Between the two end shields of a servo motor, 139 mm apart, a housing must hold the stator, carry its 95 W of heat to the air and take 15 N m of peak torque. From its front end, the steel stator (86.05 to 86.15 mm across) lies at 38 to 113 mm, with an 83 mm insulator in front and an 85 mm board behind, and a 4 mm radial dowel enters it from the -X side at 78 mm, under a glued label pad; the shields have spigots of 83.98 mm in front and 86.98 mm at the rear, each 7 mm long with an O-ring standing 0.5 mm proud, and a 3 mm pin 7 mm deep at (25.5, -41.5). Four M4 screws pass from end to end at (±41.5, ±25.5), keys must reach 13 mm screw heads on a 115 mm diagonal circle from behind, neighbours stand at 110 mm pitch, and 20,000 are made a year.

The section is the same from end to end, so it is extruded in 6063-T6, which conducts heat well, and sawn to length. The corners are flutes of 9.5 mm radius about the mounting screws, 3 mm clear of their heads. The sides are crowned to 97.4 mm across, which leaves about 2.9 mm of metal outside the tie-screw holes.

The bore steps from 84 to 86 to 87 mm, so one chucking from the rear cuts both registers and the stator seat on one axis. The step at 38 mm stops the stator, and the front insulator passes it.

An 86 H7 seat grips the stator by 0.015 to 0.15 mm when shrunk on. Heat can use that up, so the dowel's hole goes through the wall, and the dowel takes 15 / 0.043 = 350 N. Both mouths open by 0.7 mm a side, wider than the O-rings stand.

CAD program (FreeCAD, mm):

```python
"""Housing, drawn along z with its front end at z = 10: each z here is 10 more than the distance from that end."""

import math
import FreeCAD as App
import Part
from FreeCAD import Vector

FLANGE_T = 10
BOLT_CIRCLE = 115
HOUSING_L, ACROSS, EDGE, FLUTE_R, EDGE_BREAK = 139, 97.4, 45.7, 9.5, 0.6
HOUSING_END = FLANGE_T + HOUSING_L
BOLT_AT = BOLT_CIRCLE / 2 * math.sqrt(0.5)
TIE_X, TIE_Y, TIE_HOLE = 41.5, 25.5, 4.5
TIES = [(i * TIE_X, j * TIE_Y) for i in (1, -1) for j in (1, -1)]
HOUSING_BORE, REGISTER_D, REGISTER_L = 84, 87, 23  # front and rear register, bored with the stator seat in one chucking
RING_LEAD, RING_LEAD_L = 0.7, 1.5  # the bores' lead-in opens wider than the O-ring stands
PIN_AT = (TIE_Y, -TIE_X)
PIN_D = 3
PIN_L = 10
PIN_OUT = 3
STACK_Z = 48
STATOR_D = 86
KEY_D = 4
KEY_Z = 88


def polar(radius, degrees):
    return radius * math.cos(math.radians(degrees)), radius * math.sin(math.radians(degrees))


def turned(corners):
    """A half section of corners (radius, z), to be revolved about z."""
    points = [Vector(r, 0, z) for r, z in corners]
    return Part.Face(Part.makePolygon(points + points[:1]))


def body_outline():
    """Four crowned sides, and a flute at each corner that lets a key reach the flange bolts."""
    wall = BOLT_AT - FLUTE_R
    rise = ACROSS / 2 - EDGE
    crown_r = (wall ** 2 + rise ** 2) / (2 * rise)
    # each crown stops short of its corners by the edge break
    x, y = polar(crown_r, math.degrees(math.asin(wall / crown_r) - EDGE_BREAK / crown_r))
    x += ACROSS / 2 - crown_r
    edges = []
    for quarter in range(4):
        turn = App.Rotation(Vector(0, 0, 1), 90 * quarter)
        a, b, c, d, e, f, g, h, i = (turn.multVec(Vector(p[0], p[1], 0)) for p in (
            (x, -y), (ACROSS / 2, 0), (x, y), (EDGE - EDGE_BREAK, wall), (BOLT_AT, wall),
            polar(BOLT_CIRCLE / 2 - FLUTE_R, 45), (wall, BOLT_AT), (wall, EDGE - EDGE_BREAK), (y, x)))
        edges += [
            Part.Arc(a, b, c).toShape(),
            Part.LineSegment(c, d).toShape(),
            Part.LineSegment(d, e).toShape(),
            Part.Arc(e, f, g).toShape(),
            Part.LineSegment(g, h).toShape(),
            Part.LineSegment(h, i).toShape(),
        ]
    return Part.Face(Part.Wire(edges))


HOUSING_FRONT = [(HOUSING_BORE / 2 + RING_LEAD, FLANGE_T), (HOUSING_BORE / 2, FLANGE_T + RING_LEAD_L)]
HOUSING_REAR = [(REGISTER_D / 2 + RING_LEAD, HOUSING_END), (REGISTER_D / 2, HOUSING_END - RING_LEAD_L), (REGISTER_D / 2, HOUSING_END - REGISTER_L),
                (STATOR_D / 2, HOUSING_END - REGISTER_L - 1), (STATOR_D / 2, STACK_Z), (HOUSING_BORE / 2, STACK_Z)]

housing = body_outline().extrude(Vector(0, 0, HOUSING_L)).translated(Vector(0, 0, FLANGE_T))
for x, y in TIES:
    housing = housing.cut(Part.makeCylinder(TIE_HOLE / 2, HOUSING_L, Vector(x, y, FLANGE_T)))

bore = turned([(0, FLANGE_T), *HOUSING_FRONT, *HOUSING_REAR[::-1], (0, HOUSING_END)])
housing = housing.cut(bore.revolve(Vector(0, 0, 0), Vector(0, 0, 1), 360))

pin_depth = PIN_L - PIN_OUT
for z in (FLANGE_T, HOUSING_END):
    housing = housing.cut(Part.makeCylinder(PIN_D / 2, 2 * pin_depth, Vector(*PIN_AT, z - pin_depth)))

# the stator's dowel, through the wall on the -X side
housing = housing.cut(Part.makeCylinder(KEY_D / 2, ACROSS, Vector(0, 0, KEY_Z), Vector(-1, 0, 0)))

result = housing
Part.show(result)
```
